Mains terminals on a servo drive's front need a door that a 12 mm test finger cannot get past, while ten wires and an earth wire leave to the left. Take x from the panel's left side, y up from the drive's foot, z forward from the panel's joint. The opening runs from x 0 to 24.3 and y 13.3 to 101.7, in a face at z 14.5 that is 1.8 thick; its ends lean inward by 3.5 degrees. On the left is a sill at z 5 with a 0.5 lip under it, its lower edge at x 2.35, z 4.1. The terminals lie at y 27.5 to 96.1, the earth screw at x 9.7, y 18. Hinge pins at x 19.8, z 10.4 stand at both ends, 3 mm round with flats 2.6 apart that face left and right. On each pin a rubber ring, 1 thick, is squeezed to 0.8 between the opening's end and the door. The door must open past 90 degrees by fingertip and stay shut under vibration. 10,000 a year.

The door guards mains, so it is moulded in flame-rated PC-ABS, 1.8 thick and flush with the face. Two legs at the left corners stand on the sill. Between them stays a slot 83 long and 7.7 high: room for the wires, too low for the test finger's 12 mm body. Its tapered tip can enter, so the reach to the terminals must be tested. The top wire sets where the upper leg and its arm start: led straight out from its terminal, a 4 mm wire reaches y 98.1. From y 97 they would catch it by 1.1 when the door shuts, so they start at y 99 and clear it by 0.9.

Behind each leg a springy arm, 1.2 thick, hooks a 0.5 barb under the lip. The upper arm has room to be only 2.4 wide, and I expect the two together to let go at about 4 N, to be tested.

The hinge side stops 1.9 short of the opening. With only a 0.3 seam there the door's corner, 5.9 from the pin, would strike the edge 5.0 away. With the gap the door turns 93 degrees, until its 0.15 label meets the edge.

The hinge eyes have a 2.3 throat set at 45 degrees, so the door clips over the pins' flats half open and stays on in use. The ends lean in with the opening.

The part in FreeCAD (millimetres):

```python
"""Terminal flap. y and z are the brief's; x is 23 more, so the panel's left side is at x 23."""

from math import radians, tan

import FreeCAD as App
import Part
from FreeCAD import Vector

SHUT_OFF = 3.5  # the lean of an edge along which a mould's halves shut on each other
DRIVE_H = 168
WALL, THIN, SEAM = 1.8, 1.5, 0.3
PANEL_LEFT = 23
PANEL_D = 14.5
FLAP_FOOT, FLAP_TOP, FLAP_RIGHT, FLAP_GAP, FLAP_SILL = 13.3, 101.7, 47.3, 1.9, 5
FLAP_LEGS = ((FLAP_FOOT + SEAM, 15.6), (99, FLAP_TOP - SEAM))  # the upper one clears a 4 mm wire from the top terminal
FLAP_CATCHES = ((FLAP_LEGS[0][0], 16.2), FLAP_LEGS[1])
FLAP_PIVOT, KNUCKLE_R, KNUCKLE_W = (42.8, 10.4), 2.6, 3
HINGE_EYE = 3.2
HINGE_THROAT = 2.3
CLIP_ANGLE = 45
HINGE_GAP = 0.8
SNAP_X, SNAP_T, SNAP_BARB, SNAP_CREST, SNAP_TIP, SNAP_ANGLE = 25.5, 1.2, 0.5, 3.65, 2.3, 40
FLAP_ENDS = ((FLAP_FOOT, 1), (FLAP_TOP, -1))


def prism(points, y0, y1):
    """A polygon in x and z, extruded from y0 to y1; a third number in a corner is its radius."""
    wire = Part.makePolygon([Vector(p[0], y1, p[1]) for p in points + points[:1]])
    solid = Part.Face(wire).extrude(Vector(0, y0 - y1, 0))
    for r in sorted({p[2] for p in points if len(p) > 2}):
        corners = [Vector(p[0], (y0 + y1) / 2, p[1]) for p in points if p[2:] == (r,)]
        edges = [e for e in solid.Edges if any((e.CenterOfMass - c).Length < 1e-4 for c in corners)]
        solid = solid.makeFillet(r, edges)
    return solid


def hinge_eye(x, z, tilt=0):
    """An eye along y at x, z that clips over a hinge pin; untilted, its throat opens toward -z."""
    eye = Part.makeCylinder(HINGE_EYE / 2, DRIVE_H, Vector(x, 0, z), Vector(0, 1, 0))
    t = HINGE_THROAT / 2
    throat = prism([(t, 0), (-t, 0), (-t, -1.4), (-t - 0.7, -3), (t + 0.7, -3), (t, -1.4)], 0, DRIVE_H)
    throat.rotate(Vector(0, 0, 0), Vector(0, -1, 0), tilt)
    throat.translate(Vector(x, 0, z))
    return eye.fuse(throat)


left, foot, top, back = PANEL_LEFT + 0.15, FLAP_LEGS[0][0], FLAP_LEGS[1][1], PANEL_D - WALL
right = FLAP_RIGHT - FLAP_GAP
x, z = FLAP_PIVOT
leg = [(left, back), (left + 0.1, FLAP_SILL), (left + THIN - 0.1, FLAP_SILL), (left + THIN, back)]
catch = [(SNAP_X - 0.4, back), (SNAP_X, back - 0.4, 0.5), (SNAP_X, SNAP_CREST + SNAP_BARB / tan(radians(SNAP_ANGLE))),
         (SNAP_X - SNAP_BARB, SNAP_CREST), (SNAP_X + SNAP_T - 0.4, SNAP_TIP), (SNAP_X + SNAP_T, SNAP_TIP),
         (SNAP_X + SNAP_T, back - 0.4, 0.5), (SNAP_X + SNAP_T + 0.4, back)]

# the plate's sides draft by 1 degree; the wedge is made along y and turned up to z
draft = WALL * tan(radians(1))
flap = Part.makeWedge(left, back, -top, -top + draft, left + draft,
                      right, PANEL_D, -foot, -foot - draft, right - draft)
flap.rotate(Vector(0, 0, 0), Vector(1, 0, 0), 90)
flap = flap.makeChamfer(0.6, [e for e in flap.Edges
                              if e.CenterOfMass.z > PANEL_D - 0.01 and e.CenterOfMass.x > right - 0.1])

# two legs stand on the sill and leave the wire slot between them; behind each is a catch
for end_view, spans in ((leg, FLAP_LEGS), (catch, FLAP_CATCHES)):
    for y0, y1 in spans:
        flap = flap.fuse(prism(end_view, y0, y1))

for edge, way in FLAP_ENDS:
    end = edge + way * SEAM  # leg and catch lean in with the opening
    wedge = [(end, back), (edge, back), (edge, 0), (end + way * back * tan(radians(SHUT_OFF)), 0), (end, back)]
    wire = Part.makePolygon([Vector(0, *p) for p in wedge])
    flap = flap.cut(Part.Face(wire).extrude(Vector(FLAP_RIGHT, 0, 0)))

    y = edge + way * HINGE_GAP
    arc = Part.Arc(Vector(x - KNUCKLE_R, y, z), Vector(x, y, z - KNUCKLE_R), Vector(x + KNUCKLE_R, y, z)).toShape()
    sides = Part.makePolygon([Vector(x + KNUCKLE_R, y, z), Vector(x + KNUCKLE_R, y, back),
                              Vector(x - KNUCKLE_R, y, back), Vector(x - KNUCKLE_R, y, z)])
    knuckle = Part.Face(Part.Wire([arc] + sides.Edges)).extrude(Vector(0, way * KNUCKLE_W, 0))
    flap = flap.fuse(knuckle)

flap = flap.removeSplitter().cut(hinge_eye(x, z, CLIP_ANGLE))

result = flap.removeSplitter()
Part.show(result)
```
